Please design the nose piece of a slide's middle member. It has two light jobs. It keeps a ball retainer from creeping out of the front; the retainer normally comes no nearer than 15 mm to the member's front end. And when the basket closes, the inner member's front tab pushes this piece, and so the 0.22 kg middle member, home.

With x from the slide's back and z from its centre line, the middle member's web has its face at x 4.2 and is 1.2 mm thick. It has two 3 mm holes, 5 mm behind the front end, at z ±8. Its raceways, of 2.02 mm radius, are centred at x 8.85, z ±13.19 and have lips.

The tab is 19 mm wide, reaches down to x 7.2 and meets the piece at the member's front end. The inner member's edges pass beyond x 6, between z 10 and 12 on both sides. It must go in without tools. 240,000 a year.

The loads are small and the shape has to snap in, so this is a moulding, in PA6-GF30. A 1.2 mm plate lies on the web, and an arm on each side ends in a round 3 mm lug that snaps under the raceway's lip. The lugs centre the piece. The plate passes under the inner member's edges, 0.6 mm clear of them, and the arms rise steeply just outside them, 0.3 mm clear.

Two 2.5 mm pegs hold it lengthwise. In 3 mm holes they have room for scatter between the moulded and the punched pitch. They are 1.1 mm long, so they don't come through the 1.2 mm web.

The closing tab passes 1.8 mm above the plate, so two ribs, 1.8 mm thick, rise to x 9.3 and meet it over 2.1 mm of height. They stand at z ±8, within the tab's width.

At 10 mm long, the piece leaves the retainer 5 mm of free run, so it takes no blow from it in normal use.

The part in CadQuery (millimetres):

```python
"""Middle stop."""

from math import cos, radians, tan
import cadquery as cq

SLIDE_H = 42.5
T = 1.2
RACE_R = 2.02
RACE_ANGLE = 22
MIDDLE_X, OUTER_ROW_X, INNER_ROW_X = 3, 6.85, 8.85
SLOPE = tan(radians(RACE_ANGLE))
APEX = (RACE_R + T / 2) / cos(radians(RACE_ANGLE))
OUTER_ROW_Z = SLIDE_H / 2 - T - RACE_R
INNER_ROW_Z = OUTER_ROW_Z - 2 * APEX + (INNER_ROW_X - OUTER_ROW_X) * SLOPE
PEG_D = 2.5
PEG_L = 1.1
DRAFT = 0.6
MIDDLE_PEG_Z = 8
LUG_D, LUG_X, LUG_Z = 3, 0.7, 0.25  # from the row of balls: seated under the lip, clear of the moving member
ARM_HEEL, ARM_CROOK, ARM_TIP = 0.8, 1.3, 1.4  # from the row of balls
MIDDLE_STOP_L, MIDDLE_STOP_T, RIB_H, RIB_T = 10, 1.2, 5.1, 1.8
INNER_ROW = (INNER_ROW_X, INNER_ROW_Z)


def stop_section(back, thickness, row):
    """A plate on a member's web, with two arms whose round ends snap into the raceways."""
    x, z = row
    upper = [(back + thickness, z - ARM_CROOK), (x, z), (x, z + ARM_TIP), (back, z - ARM_HEEL)]
    lower = [(px, -pz) for px, pz in reversed(upper)]
    return (
        cq.Sketch()
        .polygon(upper + lower + upper[:1])
        .push([(x + LUG_X, z + LUG_Z), (x + LUG_X, -z - LUG_Z)])
        .circle(LUG_D / 2)
        .reset()
    )


def pegs(back, z):
    """Two pegs in the member's web that hold a nose piece lengthwise."""
    return (
        cq.Workplane("YZ", origin=(back - PEG_L, 0, 0))
        .pushPoints([(0, z), (0, -z)])
        .circle(PEG_D / 2)
        .extrude(PEG_L + 0.5)
    )


rib_x = MIDDLE_X + T + RIB_H / 2
outline = (
    stop_section(MIDDLE_X + T, MIDDLE_STOP_T, INNER_ROW)
    .push([(rib_x, MIDDLE_PEG_Z), (rib_x, -MIDDLE_PEG_Z)])
    .rect(RIB_H, RIB_T)  # the front tab takes the middle member home by these ribs
    .reset()
    .clean()
    .wires()
    .val()
)

# the section narrows by the draft from the middle to both ends
half_l = MIDDLE_STOP_L / 2
end = outline.offset2D(-half_l * tan(radians(DRAFT)), "intersection")[0]
half = cq.Solid.makeLoft([outline, end.moved(cq.Location((0, 0, half_l)))], True)

result = (
    cq.Workplane(obj=half)
    .mirror("XY", union=True)
    .rotate((0, 0, 0), (1, 0, 0), 90)
    .union(pegs(MIDDLE_X + T, MIDDLE_PEG_Z))
)
```
